This wall closes a tracked robot's hull on the left and carries one track. From the drive axle, three M8 road axles lie 70.9, 141.8 and 212.6 mm ahead and level; a wheel may put 177 N on any, 32 mm outboard, through a 3 mm rail against the wall. A gearmotor (up to 4 N m) has a 12 mm boss on the axle and M3 screws 30 and 90 degrees either side of the top of a 31 mm circle, centred 7 mm higher. It is welded to a floor 12.5 mm below the axle, a back 65 mm behind and a nose: lower wall 254 mm ahead, chin 32.5 mm up, face leaning back 14 degrees from 314 mm ahead, all to inner faces. Their bends have a 2 mm inside radius, and under the deck nose and back fold inward into lips that end 258.5 mm ahead and 44.5 mm behind. A deck lies 173 mm above, held by M5 screws 13 mm in from the wall's face, 183.5 mm ahead and 16.5 mm behind. Make 20 yearly.

A wheel load of 177 N at 32 mm puts 5.7 N m into the wall at one axle. The 3 mm rail outside spreads that, so the wall can be the same 1.5 mm 5052-H32 sheet as the parts it is welded to.

Its outline follows the inner faces of nose, floor and back, which locates it for welding. The rail lies over the seams to the floor and the nose's lower wall, so these are ground flush outside before it goes on. The top edge folds in by 22 mm to carry the deck and its two M5 clinch nuts. This lip stops 0.5 mm short of the neighbours' lips, and a 1.5 mm notch at each end frees the bend.

The road axles get 10.5 mm holes for clinched M8 nuts, so nobody has to hold a nut inside the hull. The motor's boss passes through a 12.4 mm hole, and its screws through 3.4 mm holes.

The model, in CadQuery:

```python
"""Left wall, in the robot's place: x = 0 is the robot's middle, z = 0 the ground, and the nose faces -y.

The drive axle is at y = 83.5, z = 44, and the wall's outer face at x = 117.
"""

import math
import cadquery as cq

SHEET, BEND_R, DECK_T = 1.5, 2, 1
HULL_W, FLOOR_Z, DECK_Z = 234, 30, 218
NOSE_Y, NOSE_LEAN, CHIN_Z = -197, 14, 75
STEP_Y, REAR_Y = -172, 150
LIP = 22
RELIEF = 1.5
HULL_X = HULL_W / 2
HULL_TOP = DECK_Z - DECK_T
WALL_X = HULL_X - SHEET
CHIN_Y = NOSE_Y - (HULL_TOP - CHIN_Z) * math.tan(math.radians(NOSE_LEAN))
DECK_BOLTS = [(x, y) for x in (104, -104) for y in (-100, 100)]
CLINCH_HOLE = {3: 4.2, 5: 6.4, 8: 10.5}
AXLE_Z = 44
IDLER_Y = -200
PITCH = 27
TEETH = 8
LINKS = 29
WHEELBASE = (LINKS - TEETH) * PITCH / 2
SPROCKET_Y = IDLER_Y + WHEELBASE
AXLES_Y = [IDLER_Y + k * WHEELBASE / 4 for k in range(4)]
OFFSET = 7
MOTOR_PCD = 31
MOTOR_ANGLES = (30, 90, 270, 330)
MOTOR_BOSS = 12


def polar(diameter, angles):
    return [(diameter / 2 * math.cos(math.radians(a)), diameter / 2 * math.sin(math.radians(a))) for a in angles]


def shifted(spots, by):
    return [(x + by[0], y + by[1]) for x, y in spots]


MOTOR_SCREWS = shifted(polar(MOTOR_PCD, MOTOR_ANGLES), (OFFSET, 0))  # up from the shaft, and across

front, rear = NOSE_Y + LIP + 0.5, REAR_Y - LIP - 0.5
top, low = HULL_TOP - SHEET, HULL_TOP - SHEET - BEND_R

# The plate fits inside the bent nose and pan; the third number rounds that corner
corners = [
    (NOSE_Y + SHEET * math.tan(math.radians((90 - NOSE_LEAN) / 2)), top, BEND_R),
    (CHIN_Y + SHEET * math.tan(math.radians((90 + NOSE_LEAN) / 2)), CHIN_Z + SHEET, BEND_R),
    (STEP_Y + SHEET, CHIN_Z + SHEET, BEND_R + SHEET),
    (STEP_Y + SHEET, FLOOR_Z + SHEET, 0),
    (REAR_Y - SHEET, FLOOR_Z + SHEET, BEND_R),
    (REAR_Y - SHEET, top, BEND_R),
]
edge = [(y, z) for y, z, r in corners] + [
    (rear + RELIEF, top), (rear + RELIEF, low - 1), (rear, low - 1), (rear, low),
    (front, low), (front, low - 1), (front - RELIEF, low - 1), (front - RELIEF, top),
]

wall = cq.Workplane("YZ", origin=(WALL_X, 0, 0)).polyline(edge).close().extrude(SHEET)
for y, z, r in corners:
    if r > 0:
        wall = wall.edges(cq.selectors.NearestToPointSelector((WALL_X + SHEET / 2, y, z))).fillet(r)

# Lip under the deck
lip = (
    cq.Workplane("XZ", origin=(0, front, 0))
    .moveTo(HULL_X, HULL_TOP - LIP)
    .lineTo(HULL_X, low)
    .tangentArcPoint((WALL_X - BEND_R, HULL_TOP), relative=False)
    .lineTo(HULL_X - LIP, HULL_TOP)
    .lineTo(HULL_X - LIP, top)
    .lineTo(WALL_X - BEND_R, top)
    .tangentArcPoint((WALL_X, low), relative=False)
    .lineTo(WALL_X, HULL_TOP - LIP)
    .close()
    .extrude(-(rear - front))
)

# z along the axle, x upward
motor_holes = (
    cq.Workplane(cq.Plane((WALL_X, SPROCKET_Y, AXLE_Z), (0, 0, 1), (1, 0, 0)))
    .circle((MOTOR_BOSS + 0.4) / 2)
    .pushPoints(MOTOR_SCREWS)
    .circle(3.4 / 2)
    .extrude(SHEET)
)
axle_holes = (
    cq.Workplane("YZ", origin=(WALL_X, 0, 0))
    .pushPoints([(y, AXLE_Z) for y in AXLES_Y[1:]])
    .circle(CLINCH_HOLE[8] / 2)
    .extrude(SHEET)
)
deck_holes = (
    cq.Workplane("XY", origin=(0, 0, top))
    .pushPoints(DECK_BOLTS[:2])
    .circle(CLINCH_HOLE[5] / 2)
    .extrude(SHEET)
)

result = wall.union(lip).cut(motor_holes).cut(axle_holes).cut(deck_holes)
```
